Behind the centrifuge's sloping control panel, one part has to carry the display and control board and guide the keys. Its front fills a 108.9 x 52.4 mm opening in the fascia's 3 mm wall, flush, and a foil is glued over both. Measure from the centre of that front face: x right, y up.

- Clear pane, 103 x 18 x 1 mm, at y 10, flush under the foil.
- Display behind it: holes 115 x 25 mm apart, centred at y 10, seat 12.5 mm back.
- Control board: seat 25.5 mm back, holes at (-69, 22), (-69, -20), (-36, -20), (58, -20), (84, 16) and (84, -20).
- Key buttons, 3.5 mm across, at y -20, x -20, 0, 20 and 40, pressed with 4 N.
- 3 mm lamps at y -20, x 26.5 and 33.5.
- Keep clear of the knob's encoder, 12 mm square at (100, -2).

2,000 a year, indoors.

The frame has to set two boards at different depths behind one flush face, so it is a single injection moulding in flame-retardant ABS with its pillars moulded on.

A 108.5 x 52 mm plate fills the fascia's opening with 0.2 mm all round. It is 3 mm thick, like the fascia's wall. Wings 2 mm thick reach out behind that wall, give the glue its area and carry the outer pillars. The right wing ends at x 90, 4 mm short of the encoder.

The display's four pillars end 12.5 mm back and the control board's six at 25.5 mm. Two of those stand 16 and 18 mm beyond the outer keys and support the board there. All taper slightly to leave the mould, with pilot holes for tapping screws.

The pane lies in a recess 1 mm deep, on a ledge round the 98 x 13 mm window. 4.2 mm holes guide the buttons; the lamps have 3.4 mm.

CAD program (OpenSCAD, mm):

```openscad
// Panel frame. Bonded into the fascia under the foil; it guides the key switches and carries pane, display and board

$fn = 96;
eps = 0.01;

WALL = 3;
WINDOW = [98, 13];
WINDOW_Y = 10;
PANE = [103, 18, 1];
KEYS = [for (x = [-20, 0, 20, 40]) [x, -20]];
LAMPS = [for (x = [26.5, 33.5]) [x, -20]];
// the panel frame
INSERT = [108.5, 52];
WINGS = [164, 56];
WINGS_X = 8;
DISPLAY_Z = -12.5;
DISPLAY_PITCH = [115, 25];
BOARD_Z = -25.5;
BOARD_SCREWS = [[-69, 22], [-69, -20], [-36, -20], [58, -20], [84, 16], [84, -20]];
SIDES = [-1, 1];
DISPLAY_SCREWS = [for (s = SIDES, t = SIDES)
    [s * DISPLAY_PITCH[0] / 2, WINDOW_Y + t * DISPLAY_PITCH[1] / 2]];

module rounded_rectangle(size, r) {
    offset(r = r)
        square([size[0] - 2 * r, size[1] - 2 * r], center = true);
}

module insert() {
    difference() {
        translate([0, 0, -WALL])
            linear_extrude(WALL)
                rounded_rectangle(INSERT, 1.5);

        // window, keys and lamps
        translate([0, 0, -WALL - eps])
            linear_extrude(WALL + 2 * eps) {
                translate([0, WINDOW_Y])
                    rounded_rectangle(WINDOW, 1);
                for (p = KEYS) translate(p) circle(d = 4.2);
                for (p = LAMPS) translate(p) circle(d = 3.4);
            }

        // seat of the pane
        translate([0, WINDOW_Y, -PANE[2]])
            linear_extrude(PANE[2] + eps)
                rounded_rectangle([PANE[0] + 0.6, PANE[1] + 0.6], 1);
    }
}

module wings() {
    translate([0, 0, -WALL - 2])
        linear_extrude(2)
            difference() {
                translate([WINGS_X, 0])
                    rounded_rectangle(WINGS, 3);
                square([INSERT[0] - 4, WINGS[1] + 2 * eps], center = true);
            }
}

module bosses(places, z) {
    for (p = places)
        translate([p[0], p[1], z])
            cylinder(h = -z - WALL, r1 = 2.9, r2 = 3.1);
}

module screw_holes(places, z) {
    for (p = places)
        translate([p[0], p[1], z - eps])
            cylinder(h = -z - WALL + 2 * eps, r1 = 1.2, r2 = 1.02);
}

module frame() {
    insert();
    // the screw holes end at the underside of the insert
    difference() {
        union() {
            wings();
            bosses(DISPLAY_SCREWS, DISPLAY_Z);
            bosses(BOARD_SCREWS, BOARD_Z);
        }
        screw_holes(DISPLAY_SCREWS, DISPLAY_Z);
        screw_holes(BOARD_SCREWS, BOARD_Z);
    }
}

frame();
```
